Between the two upright prongs of a robot's shoulder sits a thin hood over the cables. This part closes the gap between the hood's edge and a prong, one on each side. Datum: the shoulder's turning axis (x, forward) and its lower seam (z).

- The gap is 2 mm wide, between flat, parallel faces that don't move.
- The hood's edge is a wall 2.5 mm thick, and 4 mm at its front foot. It rises from x = 58, z = 50 to x = 10, z = 77, runs level to x = -53, and falls to x = -87, z = 53. The two upper corners are rounded by 22 mm.
- The prong's face ends between x = -67 and -71. From x = -60 backward, the hood's side is closed by a flat cheek.
- The right-hand prong, looking forward, has a window for the cables. Its upper edge rises from z = 75 at x = -50 to z = 80 at x = 33, and its front edge is at x = 44. Both prongs are also cut away for a motor, from x = -60 to 3 and up to z = 74.3, with corners rounded by 6.5 mm.
- The hood stands on the casting's flat top at z = 50. Beside the prongs this ends at x = 50, and the casting slopes down from there.
- Dust must stay out. The hood is lifted off for service and put back.
- 24 a year.

The gap is constant and nothing moves in it, so a flat strip of closed-cell foam with an adhesive back is enough wherever the prong has a face to press on it. It is 3 mm thick, and the prong squeezes it by a third. Glued to the hood, it comes off and goes back with it.

The strip follows the hood's edge: 2.5 mm wide over the top, and 4 mm at the front foot. At the rear the prong ends before the hood does. The strip therefore turns down there, as a leg 6 mm wide from x = -60 to -66, which lies on the cheek and still meets the prong. Its underside is open, where the hood stands on the casting.

A laser cuts it from sheet without a die. The two sides need the adhesive on opposite faces, so half of the pieces are cut with the sheet turned over.

The strips alone don't keep the dust out, so two more places must be closed:

- On the right-hand prong, the casting has no face behind the strip from x = -16 to 44, and the cables' window stands open above the hood by up to 14 mm. The casting's designer is therefore asked for a stainless steel sheet, 0.5 mm thick and about 110 by 32 mm, glued to the prong's inner face. It covers the window from the strip's lower edge upward, and overlaps its rim by 5 mm. Cloth tape, 0.3 mm thick, covers the sheet's edges, because the cables pass close under it, and the strip slides over it when the hood is put back. Sheet and tape leave the foam 1.2 mm, so it is squeezed by 60% there.
- The front foot, from x = 54 to 58, hangs beyond the casting's flat top, which by itself leaves a hole about 3 mm high beside each prong. Neutral-curing silicone, laid on the casting and shaped by the greased foot of the hood with its strips on, fills it. The hood stays on for a day while the silicone cures. After that it lifts off, and the silicone stays on the casting.

At the upper rear corner, the motor's room leaves the strip only 0.8 mm of the prong's face. It must therefore be glued on flush with the hood's outer edge.

The part in CadQuery (millimetres):

```python
"""Saddle seal. As cut; a prong squeezes it by a third, and the taped sheet over the cables' window by 60%."""

import math
import cadquery as cq

COVER_WALL = 2.5
SKIRT_H = 50
SADDLE = [(58, SKIRT_H), (58, 53), (10, 77), (-53, 77), (-87, 53), (-87, SKIRT_H)]
SADDLE_FOAM = 3
SADDLE_CHEEK = -60


def across(y):
    """The plane at y, in which an outline is given as x, z."""
    return cq.Workplane("XZ", origin=(0, y, 0))


def box(x0, x1, y0, y1, z0, z1):
    return cq.Workplane("XY").box(x1 - x0, y1 - y0, z1 - z0, centered=False).translate((x0, y0, z0))


def saddle_arch(inset, y0, y1):
    outline = [(x - math.copysign(inset, x) * (1.6 if z < 60 else 0.3), z - inset) for x, z in SADDLE]
    return (
        across(y0)
        .polyline(outline)
        .close()
        .extrude(-(y1 - y0))
        .edges("|Y")
        .edges(">Z")
        .fillet(22 - inset)
    )


seal = saddle_arch(0, 0, SADDLE_FOAM).intersect(box(SADDLE_CHEEK - 6, 99, -9, 9, 0, 99))
seal = seal.cut(saddle_arch(COVER_WALL, -1, 9).intersect(box(SADDLE_CHEEK, 99, -9, 9, 0, 99)))

result = seal
```
